This is the outer side plate of a loader's track frame, 120 mm from the inner one, and it holds one end of four axles tapped M12. From the rear idler's axle, in mm forward and up, the roller axles are at (290, -70), (480, -70) and (670, -70); a top plate lies at height 89 from 140 to 765, a 6 mm guide floor has its upper face at 4 from 535 to 765, and a 20 mm cross plate starts at 535. A spanner must reach an M20 screw on the line 35 up, with its head at 498 to 510 and its lock nut at 525 to 535; it is threaded through the cross plate, and pushes that back with up to 18 kN; a sliding yoke comes back as far as 775 in work, the track's inner face runs 130 below, any axle may put 5 kN upward into the plate, and 120 are needed a year in mud and stones.

The plate ties four axles to the frame's top and guide, and must let a spanner in. It is flat 8 mm S355, laser cut, so all the axle holes come from one cut and stay in line with the opposite plate.

The holes are 13.5 for M12 screws that clamp the plate on the axles' ends. If the clamping slips, 5 kN on 12 × 8 mm is 52 N/mm². Below each roller hole 19 mm of metal remains.

The lower edge is 96 below the datum, which leaves 34 to the track. The upper edge lies at 89, where the top plate rests on it and is welded. The front edge stops at 765, 10 short of the yoke.

A window of 74 × 76 from 460 to 534 opens onto the screw's head and nearly all of its nut. It ends 1 mm behind the cross plate, so that plate keeps its full seat, but over 67 of its 85 mm height a weld along its rear face has nothing to lie on. The plate is therefore welded along its front face, before the top plate goes on. There a 4 mm weld, 75 long on each side, takes the screw's 18 kN at 30 N/mm² in shear, and 45 N/mm² from the cross plate's bending, which S355 bears easily.

The part in OpenSCAD (millimetres):

```openscad
// Frame cheek. X runs forward and Y up; the rear idler's axle, from which the brief measures, lies at (30, 176).

$fn = 96;

REAR_IDLER = [30, 176];
ROLLERS = [for (x = [320, 510, 700]) [x, 106]];
CLEAR_12 = 13.5;  // ISO 273, medium
CHEEK_T = 8;
CHEEK_TOP = 265;
TOP_PLATE_X = [170, 795];
GUIDE_X = [565, TOP_PLATE_X[1]];
GUIDE_Y = 211;
CORNER_R = 20;

eps = 0.01;

module outline() {
    offset(r = CORNER_R) offset(delta = -CORNER_R)
        polygon([
            [-15, 120],
            [25, 80],
            [770, 80],
            [GUIDE_X[1], 150],
            [GUIDE_X[1], CHEEK_TOP],
            [TOP_PLATE_X[0] - 10, CHEEK_TOP],
            [-15, 225]
        ]);
    // the top front corner stays sharp
    translate([GUIDE_X[1] - 2 * CORNER_R, CHEEK_TOP - 2 * CORNER_R])
        square(2 * CORNER_R);
}

module holes(points, d) {
    for (p = points)
        translate([p[0], p[1], -CHEEK_T / 2 - eps])
            cylinder(d = d, h = CHEEK_T + 2 * eps);
}

module window(centre, width, height, radius) {
    translate([centre[0], centre[1], -CHEEK_T / 2 - eps])
        linear_extrude(CHEEK_T + 2 * eps)
            offset(r = radius)
                square([width - 2 * radius, height - 2 * radius], center = true);
}

module cheek() {
    difference() {
        translate([0, 0, -CHEEK_T / 2])
            linear_extrude(CHEEK_T)
                outline();
        holes(concat([REAR_IDLER], ROLLERS), CLEAR_12);
        window([GUIDE_X[0] - 38, GUIDE_Y - 2], 74, 76, 12);  // room for a spanner
    }
}

cheek();
```
